We need the bar that a hand lever pumps forward, tooth by tooth, to bend tube. Measure from the top of its front end. It slides in a greased aluminium guide 10.3 mm wide and 12.25 high; behind, the room ends at 215 mm. Two pawls work on its underside between 47 and 152 mm back. One presses it forward, the other holds it with a flank that leans 10° from upright and enters 1.05 mm. Each squeeze drives it 3.4 mm, and 0.9 mm of that must be left over so that the holding pawl can drop in. A single tooth may see 4.1 kN. An M4 ball plunger sits 7 mm back, ball down, and an M5 stop screw 197.25 mm back, head down. Rain and grit get in. Yearly need: 8,000.

A drive of 3.4 mm less 0.9 mm leaves a pitch of 2.5 mm. The teeth must cover 47 to 152 mm, which takes 44 gaps, the first flank at 45.4 mm.

Each gap is 1.3 mm deep, with a 10° flank to match the holding pawl and a 40° ramp that presses a pawl out as it passes to the next gap. That leaves crests 0.7 mm wide, which slide on the aluminium more kindly than sharp ones. At its root a tooth is 2.5 × 10 mm, so 4.1 kN shears it at 164 MPa.

The section is plain 10 × 12 mm, so drawn C45 flat bar is sawn to 206 mm and only the teeth and two holes are cut. Induction hardening all round keeps it straight; zinc plate resists the rain. Plating drives hydrogen into hardened steel, which could crack a tooth under load, so the bar is tempered a little above 200 °C before plating and baked at 200 °C for 24 hours after it, starting within four hours. The holes are drilled first, while the steel is soft.

CAD program (CadQuery, mm):

```python
"""Toothed bar. Origin: top of the front end."""

from math import radians, tan
import cadquery as cq

BRIDGES = ((122.5, 142.5), (191.5, 209))  # the guide's two ribs under the bar, rear one first; these and BAR_END, the bar's front end at rest, are measured forward from the tail of the tool's body
BAR_W, BAR_H, BAR_L, BAR_END = 10, 12, 206, 233
PITCH, TOOTH_H, FLANK, RAMP, TEETH, FIRST_FLANK = 2.5, 1.3, 10, 40, 44, -45.4  # leaves crests 0.7 wide
FORWARD = 84
CATCH_D, CATCH_HEAD, CATCH_SEAT = 5, 8.5, 1.5  # the head stops in a round seat, so deep in the rear bridge
CATCH_X, DETENT_X = BRIDGES[0][0] + CATCH_SEAT - CATCH_HEAD / 2 - FORWARD - BAR_END, -7  # from the bar's end
DETENT_D = 4


def on_flank(down, root=(0, 0)):
    """The point of a gap's loaded side that lies so far below its root."""
    return root[0] + down * tan(radians(FLANK)), root[1] - down


def on_ramp(down, root=(0, 0)):
    """The same on its sloping side."""
    return root[0] - down / tan(radians(RAMP)), root[1] - down


bar = cq.Workplane("XY", origin=(-BAR_L, 0, -BAR_H)).box(BAR_L, BAR_W, BAR_H, centered=(False, True, False))

gaps = cq.Workplane("XZ")
for k in range(TEETH):
    root = (FIRST_FLANK - k * PITCH, TOOTH_H - BAR_H)
    gaps = gaps.polyline([root, on_ramp(TOOTH_H, root), on_flank(TOOTH_H, root)]).close()
bar = bar.cut(gaps.extrude(BAR_W, both=True))

for x, d in (CATCH_X, CATCH_D), (DETENT_X, DETENT_D):  # M5 and M4
    bar = bar.faces(">Z").workplane(origin=(x, 0, 0)).hole(d)

result = bar
```
